A drone's forward radar hangs below the front beam of its frame, in a plastic cover. Design the piece that carries it.

Datum: the middle between two mounting screws; z = 0 at the lower faces of their spacers; y rearward.
- Mounting: two M6 screws come down through the beam and spacers at x = ±60, y = 0. There is no room for a spanner below them.
- Frame screws: two M6 cap heads, 10 mm across, stand out below the frame at x = ±135, y = 0, and reach down to z = 0.
- Radar cover: 272 mm wide, from y = –21 to 51, with its top at z = –10.
- Radar: held through the cover's sides by M5 screws at y = 32, z = –31 and –91, on both sides.
- The cover's front must stay clear of metal.
- Mass: 0.9 kg for the radar, plus the cover; 1.9 g in a pull-up with a full tank and 4 g with an empty one, more in a hard landing.
- Spray, fertiliser and washing. 1,000 a year.

The fixings lie on one top face and two sides, so a single strip bent into a U reaches them all. It is laser-cut from 3 mm 5052, which bends without cracking at an inside radius of 3 mm, and coated against fertiliser. At 1,000 a year it needs no tool of its own.

The legs stand 272 mm apart inside and fit against the cover's sides. They end 20 mm below the lower screws. The strip is 56 mm wide: that takes in the mounting screws and the side screws, 32 mm further back, with 12 mm of metal beyond each row. It leaves the front of the cover free.

With 7 mm between strip and cover, nobody can hold a nut there. The two top holes are therefore 8.7 mm, for M6 clinch nuts, pressed in before the cover goes on.

A plain strip would touch the frame's screw heads at x = ±135, with no gap, and chafe its coat there. Its front edge therefore has a notch at each bend, 19 mm deep, from x = ±128 round the bend to z = –10. That leaves 2 mm beside the heads, and 37 mm of the strip's width at the bend. The notches' inner corners have a radius of 3 mm, so that vibration doesn't start a crack there.

The model, in CadQuery:

```python
"""Radar hanger, in the aircraft's coordinates: the brief's datum lies at (0, -228, 546)."""

import cadquery as cq

BEAM_Z = 586                # middle of the frame
CLEAR = {3: 3.4, 4: 4.5, 5: 5.5, 6: 6.6, 8: 9}
CLINCH_HOLE = {5: 6.4, 6: 8.7}
BEAM_H = 60
CROSS_Y = 228
HANGER_X, HANGER_T, HANGER_LOW = 60, 3, 435
RADAR_W = 272
RADAR_SCREWS = [(-196, 455), (-196, 515)]

BEAM_LOW = BEAM_Z - BEAM_H / 2

HANGER_Y, HANGER_HALF, HANGER_TOP = (-240, -184), RADAR_W / 2 + HANGER_T, BEAM_LOW - 10
NOTCH_X, NOTCH_Y, NOTCH_LOW, NOTCH_R = 128, 7 - CROSS_Y, HANGER_TOP - 10, 3         # at each bend, 2 clear of the frame's screw heads

# sheet bent to a U; the inside radius is one thickness
width, height = HANGER_Y[1] - HANGER_Y[0], HANGER_TOP - HANGER_LOW
inside = (
    cq.Workplane("XY", origin=(0, HANGER_Y[0] - 1, HANGER_LOW - 1))
    .box(RADAR_W, width + 2, height - HANGER_T + 1, centered=(True, False, False))
    .edges("|Y and >Z").fillet(HANGER_T)
)
hanger = (
    cq.Workplane("XY", origin=(0, HANGER_Y[0], HANGER_LOW))
    .box(2 * HANGER_HALF, width, height, centered=(True, False, False))
    .edges("|Y and >Z").fillet(2 * HANGER_T)
    .cut(inside)
)

# each notch goes through the top, then round the bend and into the leg
front, out = HANGER_Y[0] - 1, HANGER_HALF + 1
top_notch = (
    cq.Workplane("XY", origin=(NOTCH_X, front, HANGER_TOP - HANGER_T - 1))
    .box(out - NOTCH_X, NOTCH_Y - front, HANGER_T + 2, centered=False)
    .edges("|Z and <X and >Y").fillet(NOTCH_R)
)
leg_x = NOTCH_X + NOTCH_R + 1
leg_notch = (
    cq.Workplane("XY", origin=(leg_x, front, NOTCH_LOW))
    .box(out - leg_x, NOTCH_Y - front, HANGER_TOP + 1 - NOTCH_LOW, centered=False)
    .edges("|X and >Y and <Z").fillet(NOTCH_R)
)
for notch in (top_notch, leg_notch):
    hanger = hanger.cut(notch).cut(notch.mirror("YZ"))

# clinch nuts in the top, radar screws through both legs
result = (
    hanger
    .copyWorkplane(cq.Workplane("XY", origin=(0, -CROSS_Y, HANGER_TOP)))
    .pushPoints([(HANGER_X, 0), (-HANGER_X, 0)])
    .hole(CLINCH_HOLE[6], HANGER_T)
    .copyWorkplane(cq.Workplane("YZ", origin=(HANGER_HALF, 0, 0)))
    .pushPoints(RADAR_SCREWS)
    .hole(CLEAR[5], 2 * HANGER_HALF)
)
```
